On each side of a walking robot, a plastic crank turns a leg. Your part goes between the two and gives the leg a broad face to run against, so that it can't tip. It also makes the crank's turning easy to see.

Datum is the motor shaft's axis. The crank has a flange 20.5 mm across. From its face an arm stands out 3 mm; it is 7.5 wide with round ends, centred on the axis and on the crank pin, 8 mm away. The leg is 3 mm thick and runs 3.3 mm outside the flange's face. The crank itself carries the torque.

The floor is 35.75 mm below the axis. The body's edge is 1 mm inside the flange's face. Pupils must be able to fit the part with their thumbs, and it may not rattle. Quantity: 6,000 a year.

The arm is 3 mm high and the leg starts 0.3 mm beyond it, so a 3 mm sheet fills the space and leaves the leg free. MDF is enough, since no torque passes through, and the laser cuts disc and slot in one go.

The disc is 32 mm across. That backs the leg well beyond the 20.5 mm flange, and still leaves almost 20 mm to the floor.

A slot that gripped the arm all round would be too stiff for a thumb. So the slot is 7.7 mm wide, with 0.2 mm of play, and only four lands touch the arm, two at each round end. Each is 0.6 mm wide, and they are cut for 0.05 mm of interference. Sitting on the round ends, they locate the disc both along and across the arm. Beyond the slot's far end 4.15 mm of rim remains. Once the leg is on, the disc can't come off.

CAD program (CadQuery, mm):

```python
"""Crank plate. Four narrow lands in its slot hold it on the crank's arm, and the rear leg keeps it there. It backs the leg, and carries no torque."""

import cadquery as cq

SHEET = 3
SLOT_PLAY = 0.2  # the slot is so much wider than the arm
SNUG = 0.05  # interference where a cut edge grips
CRANK_R = 8
PLATE_D = 32
LAND_W = 0.6  # only these touch the arm, so that a thumb pushes the plate on
LAND_PITCH = 13
ARM_W = 7.5  # the crank arm lies in the plate's slot, and takes the torque from the shaft to the crank pin


def slot(width):
    return (
        cq.Workplane("XY", origin=(CRANK_R / 2, 0, 0))
        .slot2D(CRANK_R + width, width)
        .extrude(SHEET)
    )


lands = (
    cq.Workplane("XY", origin=(CRANK_R / 2, 0, 0))
    .rarray(LAND_PITCH, 1, 2, 1)
    .rect(LAND_W, ARM_W)
    .extrude(SHEET)
)

plate = (
    cq.Workplane("XY")
    .circle(PLATE_D / 2)
    .extrude(SHEET)
    .cut(slot(ARM_W + SLOT_PLAY))
    .union(lands)
    .cut(slot(ARM_W - SNUG))
)

result = plate
```
